At the back of a three-jaw chuck, this part shuts the 71 mm cavity against chips and keeps the scroll, a toothed ring, from sliding backward. It is fixed to the end face of the chuck's hub, which is 36 mm across with a 22 mm bore and three M3 threads at radius 14.5 mm. Measured forward from that face, the scroll's flat back lies at 21.4 mm, between radius 18 and 24.5 mm. Three pinion shafts, 8 mm thick, cross radially at 12.5 mm, 60° from the screws, and are already in place; their teeth begin at radius 24.5 mm. Behind the hub's face there are 8 mm of free depth, screw heads included. The thrust is light, because the pinions push the scroll forward. Grease inside, coolant outside; 1,000 a year.

One piece does both jobs: a flange that closes the cavity and a skirt that reaches forward to the scroll. It is turned from grey iron, which slides well against the scroll's back.

The flange is 70.6 mm across, 0.2 mm clear all round, and 4 mm thick. With 3 mm screw heads behind it, 1 mm of the free depth remains. Its bore is 22 mm, like the hub's.

The skirt has to pass between the hub and the pinions' teeth. It is 36.4 mm inside and 45 mm outside, a 4.3 mm wall that ends 2 mm short of the teeth. At 21.3 mm long it stops 0.1 mm from the scroll, so the scroll turns freely but cannot drop back.

The pinion shafts are in the way when the cover goes on, so the skirt has three notches, 10 mm wide and open to the front. They start 7.5 mm from the hub's face and clear each shaft by 1 mm.

The part in CadQuery (millimetres):

```python
"""Cover. Closes the chuck; its skirt holds the scroll forward.

Heights count forward from the chuck's back face, which lies 11 mm behind the hub's end face.
"""

import cadquery as cq

EDGE = 0.5  # broken edges
CLEAR = {3: 3.4, 4: 4.5, 6: 6.6}
CHUCK_BORE = 22
CAVITY_D = 71
CHUCK_HUB_D = 36
HUB_END = 11
COVER_T, COVER_SCREW_R, SKIRT_D, NOTCH_W, NOTCH_Z, COVER_PLAY = 4, 14.5, 45, 10, 18.5, 0.4
PINION_ANGLE = 60
SCROLL_BACK = 32.4


def rod(d, z0, z1, edge0=EDGE, edge1=EDGE):
    """The outline of one chamfered diameter, from z0 to z1."""
    points = [(d / 2 - edge0, z0), (d / 2, z0 + edge0), (d / 2, z1 - edge1), (d / 2 - edge1, z1)]
    return list(dict.fromkeys(points))


SKIRT_END = SCROLL_BACK - 0.1
COVER_PROFILE = [*rod(CAVITY_D - COVER_PLAY, HUB_END - COVER_T, HUB_END, EDGE, 0), *rod(SKIRT_D, HUB_END, SKIRT_END, 0)]

inner = (CHUCK_HUB_D + COVER_PLAY) / 2
cover = (
    cq.Workplane("XZ")
    .polyline([(CHUCK_BORE / 2, HUB_END - COVER_T), *COVER_PROFILE, (inner, SKIRT_END), (inner, HUB_END), (CHUCK_BORE / 2, HUB_END)])
    .close()
    .revolve(360, (0, 0, 0), (0, 1, 0))
)

notches = (
    cq.Workplane("XY", origin=(0, 0, NOTCH_Z))
    .polarArray(SKIRT_D / 2, PINION_ANGLE, 360, 3)
    .rect(SKIRT_D / 2, NOTCH_W)
    .extrude(SKIRT_END)
)
screw_holes = (
    cq.Workplane("XY", origin=(0, 0, HUB_END))
    .polarArray(COVER_SCREW_R, 0, 360, 3)
    .circle(CLEAR[3] / 2)
    .extrude(-COVER_T)
)

result = cover.cut(notches).cut(screw_holes)
```
